The welding gun's hose pack hangs beside the arm and is held halfway up by a clip on the upper arm. The shoulder's cover is in the way, so the clip has to stand well out from the arm. Design what carries it.

Origin: the shoulder joint's axis in the arm's middle plane; x along the arm, y to its front, z outward on the hose's side. The arm has one oblong cast pad with its face at z 62 and two M4 threads, 10 mm deep, at (112, -46) and (130, -46). The clip's foot is 2 mm thick. It sits at z 137 and is held by one M4 screw at (121, -111), put in from outside. The hose's centre is at (116, -130), 13 mm further out.

The shoulder's cover reaches z 128 and the arm swings past it; keep at least 3 mm clear. A snagged hose can pull with 50 N in any direction. Quantity: 1,500 a year.

The clip sits 75 mm out from the pad and 65 mm behind the screws. A Z of bent sheet joins the two places with two bends. I use 3 mm S235, 36 mm wide, laser cut and zinc plated.

The worst pull is a slanting one across the sheet. From the edge of the screw heads to the hose's centre is 118 mm, so 50 N gives 5,900 N mm. The section is 36 x 3²/6 = 54 mm³, so the stress is 109 MPa. Sheet of 1.5 mm would see four times that and would yield.

The upright web stands behind the screws at y -59 to -62. The outer flange runs back to y -120, and its inner face at z 134 clears the cover by 6 mm.

The flange has a 5.4 mm hole for an M4 clinch nut, since no hand can hold a loose nut behind it. The nut leaves 4 mm to the cover, the tip of an M4 x 8 screw 3 mm.

The model, in CadQuery:

```python
"""Hose bracket. Carries the hose pack's clip out beyond the shoulder's cover.

Here z points away from the hose's side: the brief's z 62 is -62.
"""

import math
import cadquery as cq

CLEARANCE = {2: 2.4, 3: 3.4, 4: 4.5, 5: 5.5, 6: 6.6, 8: 9}
CLINCH = {3: (4.2, 6.3, 1.5), 4: (5.4, 7.9, 2)}  # hole, body, height
HOSE_CLIP = dict(at=(116, -130), turn=-15, d=26, wide=15, tab=2, screw=20)  # on the upper arm's right side
HOSE_BRACKET = dict(x=(103, 139), y=(-38, -62, -120), z=(-62, -137), thick=3, screws=[(112, -46), (130, -46)])  # toe, web, tip; seat, outer face


def polar(r, degrees, about=(0, 0)):
    return about[0] + r * math.cos(math.radians(degrees)), about[1] + r * math.sin(math.radians(degrees))


HOSE_CLIP_SCREW = polar(HOSE_CLIP["screw"], HOSE_CLIP["turn"] + 90, HOSE_CLIP["at"])

b, t = HOSE_BRACKET, HOSE_BRACKET["thick"]
(toe, web, tip), (seat_at, face) = b["y"], b["z"]

# Each bend is a quarter turn of sheet, its inner radius one thickness.
bracket = (
    cq.Workplane("YZ", origin=(b["x"][0], 0, 0))
    .moveTo(toe, seat_at)
    .lineTo(web + 2 * t, seat_at)
    .tangentArcPoint((web, seat_at - 2 * t), relative=False)
    .lineTo(web, face + 2 * t)
    .tangentArcPoint((web - t, face + t), relative=False)
    .lineTo(tip, face + t)
    .lineTo(tip, face)
    .lineTo(web - t, face)
    .tangentArcPoint((web + t, face + 2 * t), relative=False)
    .lineTo(web + t, seat_at - 2 * t)
    .tangentArcPoint((web + 2 * t, seat_at - t), relative=False)
    .lineTo(toe, seat_at - t)
    .close()
    .extrude(b["x"][1] - b["x"][0])
    .edges("|Z")
    .edges("<Y or >Y")
    .fillet(5)
)

bracket = (
    bracket.copyWorkplane(cq.Workplane("XY", origin=(0, 0, seat_at)))
    .pushPoints(b["screws"])
    .hole(CLEARANCE[4])
)
bracket = (
    bracket.copyWorkplane(cq.Workplane("XY", origin=(0, 0, face + t)))
    .pushPoints([HOSE_CLIP_SCREW])
    .hole(CLINCH[4][0])
)

result = bracket
```
